At the far end of a covered linear axis, this piece supports the ball screw, closes the end and stops an overrunning carriage. Measure inward from the aluminium body's end and up from its underside. Two pads at 17 mm height, 14.8 mm long, flank a 62 mm wide channel, whose floor is 5 mm up; the body is 130 mm wide. The screw's axis is 29 mm up; its 15 × 32 × 9 mm bearing lies from 3.8 to 12.8 mm inward and must be free to shift, as the steel screw is held 1,188 mm away and temperatures run from 10 to 35 °C. The screw's tip stands 0.2 mm out of the body. The cover's inside is 59 mm up. On an upright axis, drive and load together push the carriage with 1,850 N onto two buffers 49.5 mm up, 31 mm either side of centre. The piece may stand out 10 mm beyond the body; 40 a year.

One block of 6061-T6, milled, does all three jobs. Its cheeks stand on the pads, a tongue reaches down into the channel round the bearing, and an 8 mm outer wall closes body and cover.

The 32 mm bore is 10.8 mm deep and leaves the bearing 0.8 mm to shift outward. Body and screw differ by about 11.5 × 10⁻⁶ × 1,188 × 25 = 0.34 mm. The bore is blind, so dust stays out.

The buffers act 32.5 mm above the pads, which makes 60 N m. The screws sit only 6.8 mm from the edge the block would tip over, so they share 8.8 kN. Two M4 alone would take 4.4 kN each, beyond their preload; two M5 beside them halve that.

Two 4 mm dowels put the bore on the screw's axis. Tapped holes on top hold the cover.

The part in build123d (millimetres):

```python
"""Tail block. x runs outward along the screw, and the body ends at x = 1271.8; z is up from the body's underside."""

from collections import namedtuple
from build123d import *

PITCH = {3: 0.5, 4: 0.7, 5: 0.8, 6: 1, 10: 1.5, 12: 1.5}
CORE = {3: 2.5, 4: 3.3, 5: 4.2, 6: 5, 10: 8.5}
CLEARANCE = {3: 3.4, 4: 4.5, 5: 5.5, 6: 6.6, 10: 11}
COUNTERBORE = {3: 6, 4: 8, 5: 10, 6: 11}
COUNTERSINK = 2.3
RUN_OUT = 3  # pitches drilled beyond a blind thread
REAM_RUN_OUT = 1
REAM_STOCK = 0.1
DOWEL_SLIP = 0.03  # a block that goes onto two dowels with two round holes is reamed so much over size
PX = (1, 0, 0)
MX = (-1, 0, 0)
PZ = (0, 0, 1)
MZ = (0, 0, -1)
Holes = namedtuple("Holes", "kind size face points depth sink", defaults=[0])


def both(size, middle=0):
    return [middle - size, middle + size]


def grid(xs, ys, zs):
    xs, ys, zs = (v if isinstance(v, list) else [v] for v in (xs, ys, zs))
    return [(x, y, z) for x in xs for y in ys for z in zs]


MODULE_L = 1280
MODULE_W = 130
MODULE_H = 62
HALF = MODULE_W / 2
END_WALL = 8
TAIL_WALL = MODULE_L - END_WALL
AXIS = 29
LEAD_IN = 0.5
GAP_SCREW_Y = 56.5
MOTOR_BLOCK_STATIONS, TAIL_BLOCK_STATIONS = [14, 26], [MODULE_L - 15]
COVER_HALF = 51.5
COVER_CROWN = 32
COVER_EDGE = 56.5
COVER_T = 3
COVER_SEAT = MODULE_H - COVER_T
COVER_SCREW_Y = 22
BEARING_D, BEARING_W, BEARING_SHOULDER_D = 32, 9, 27
TAIL_BEARING_X = 1259
TONGUE_HALF, TONGUE_Z, TONGUE_R = 23, 7, 6.5
BUFFER_Y = 31
BUFFER_Z = 49.5
PAD = 17
CHEEK_HALF = 46
CHEEK_EDGE = 53
CHEEK_CROWN = 29
WELL_FLOOR = 39
PAD_DOWEL_Y = 35.5
CHEEK_SIDE = 42
COUPLING_BAY = 35
MOTOR_BLOCK_WELLS, TAIL_BLOCK_WELLS = (Holes("plain", COUNTERBORE[4], PZ, grid(xs, both(GAP_SCREW_Y), CHEEK_EDGE), CHEEK_EDGE - WELL_FLOOR)
                                       for xs in (MOTOR_BLOCK_STATIONS, TAIL_BLOCK_STATIONS))
MOTOR_BLOCK_SCREWS, TAIL_BLOCK_SCREWS = (Holes("clear", 4, PZ, grid(xs, both(GAP_SCREW_Y), WELL_FLOOR), WELL_FLOOR - PAD)
                                         for xs in (MOTOR_BLOCK_STATIONS, TAIL_BLOCK_STATIONS))
MOTOR_BLOCK_DOWELS, TAIL_BLOCK_DOWELS = (Holes("ream", 4 + DOWEL_SLIP, MZ, grid(sum(xs) / len(xs), both(PAD_DOWEL_Y), PAD), 8)
                                         for xs in (MOTOR_BLOCK_STATIONS, TAIL_BLOCK_STATIONS))
STOP_BOLT_Y = 44  # two more screws under the cover hold the tail block against a blow on its buffers
STOP_WELLS = Holes("plain", COUNTERBORE[5], PZ, grid(TAIL_BLOCK_STATIONS, both(STOP_BOLT_Y), COVER_SEAT), COVER_SEAT - WELL_FLOOR)
STOP_SCREWS = Holes("clear", 5, PZ, grid(TAIL_BLOCK_STATIONS, both(STOP_BOLT_Y), WELL_FLOOR), WELL_FLOOR - PAD)
TAIL_FACE, TAIL_RECESS_DEPTH, TAIL_FLOAT = MODULE_L - 22, 16, 0.8
TAIL_BORE_DEPTH = TAIL_BEARING_X + BEARING_W + TAIL_FLOAT - TAIL_FACE
TAIL_BLOCK_COVER = Holes("tap", 4, PZ, grid(TAIL_BLOCK_STATIONS, both(COVER_SCREW_Y), COVER_SEAT), 9)
TAIL_BUFFERS = Holes("tap", 4, MX, grid(TAIL_FACE, both(BUFFER_Y), BUFFER_Z), 10)
UNDER_FLOOR = (Align.CENTER, Align.CENTER, Align.MAX)


def mouths(holes):
    return [Plane(point, z_dir=holes.face).location for point in holes.points]


def cut_holes(*patterns):
    for holes in patterns:
        size, depth = holes.size, holes.depth
        with Locations(*mouths(holes)):
            if holes.kind == "counterbore":
                CounterBoreHole(CLEARANCE[size] / 2, COUNTERBORE[size] / 2, holes.sink, depth)
            elif holes.kind == "countersink":
                CounterSinkHole(CLEARANCE[size] / 2, COUNTERSINK * size / 2, depth, 90)
            else:
                Hole((CLEARANCE[size] if holes.kind == "clear" else size) / 2, depth)
            if holes.kind == "tap":
                Hole(CORE[size] / 2, depth + RUN_OUT * PITCH[size])
            if holes.kind == "ream":
                Hole(round(size - REAM_STOCK, 1) / 2, depth + REAM_RUN_OUT)


def cut_seat(point, face, diameter, depth):
    """A bore with its lead-in chamfer."""
    with Locations(Plane(point, z_dir=face)):
        Hole(diameter / 2, depth)
        Cone(diameter / 2, diameter / 2 + LEAD_IN, LEAD_IN, align=UNDER_FLOOR, mode=Mode.SUBTRACT)


def round_x(diameter, start, end, y=0, z=0, mode=Mode.ADD):
    with Locations(((start + end) / 2, y, z)):
        Cylinder(diameter / 2, abs(end - start), rotation=(0, 90, 0), mode=mode)


def symmetric(half):
    """A closed outline from its right half, given from the bottom up."""
    return half + [(-a, b) for a, b in reversed(half)]


def wall_outline(under_cover=False):
    top = [(CHEEK_HALF, CHEEK_EDGE), (CHEEK_CROWN, COVER_SEAT)] if under_cover else [(COVER_HALF + 1, COVER_EDGE), (COVER_CROWN, MODULE_H)]
    with BuildSketch() as outline:
        Polygon(*symmetric([(HALF, 0), (HALF, CHEEK_SIDE), *top]), align=None)
        fillet(outline.vertices().group_by(Axis.Y)[0], 1)
    return outline.sketch


def cheek_outline(tongue):
    """The part of an end block that stands on the body, with a tongue for the bearing or a bay for the coupling."""
    with BuildSketch() as outline:
        Polygon(*symmetric([(TONGUE_HALF, TONGUE_Z), (TONGUE_HALF, PAD)] * tongue
                           + [(HALF, PAD), (HALF, CHEEK_SIDE), (CHEEK_HALF, CHEEK_EDGE), (CHEEK_CROWN, COVER_SEAT)]), align=None)
        if tongue:
            fillet(outline.vertices().group_by(Axis.Y)[1].sort_by(Axis.X)[1:3], TONGUE_R)
        else:
            Rectangle(COUPLING_BAY, 2 * MODULE_H, mode=Mode.SUBTRACT)
    return outline.sketch


wall = END_WALL

with BuildPart() as part:
    extrude(Plane.YZ.offset(TAIL_WALL) * wall_outline(), wall, PX)
    extrude(Plane.YZ.offset(TAIL_FACE) * cheek_outline(True), TAIL_WALL - TAIL_FACE, PX)
    round_x(BEARING_SHOULDER_D, TAIL_FACE, TAIL_FACE + TAIL_RECESS_DEPTH, z=AXIS, mode=Mode.SUBTRACT)
    cut_seat((TAIL_FACE, 0, AXIS), MX, BEARING_D, TAIL_BORE_DEPTH)  # H7; the 6002 floats in it
    cut_holes(TAIL_BUFFERS, TAIL_BLOCK_WELLS, TAIL_BLOCK_SCREWS, STOP_WELLS, STOP_SCREWS, TAIL_BLOCK_COVER, TAIL_BLOCK_DOWELS)

result = part.part
```
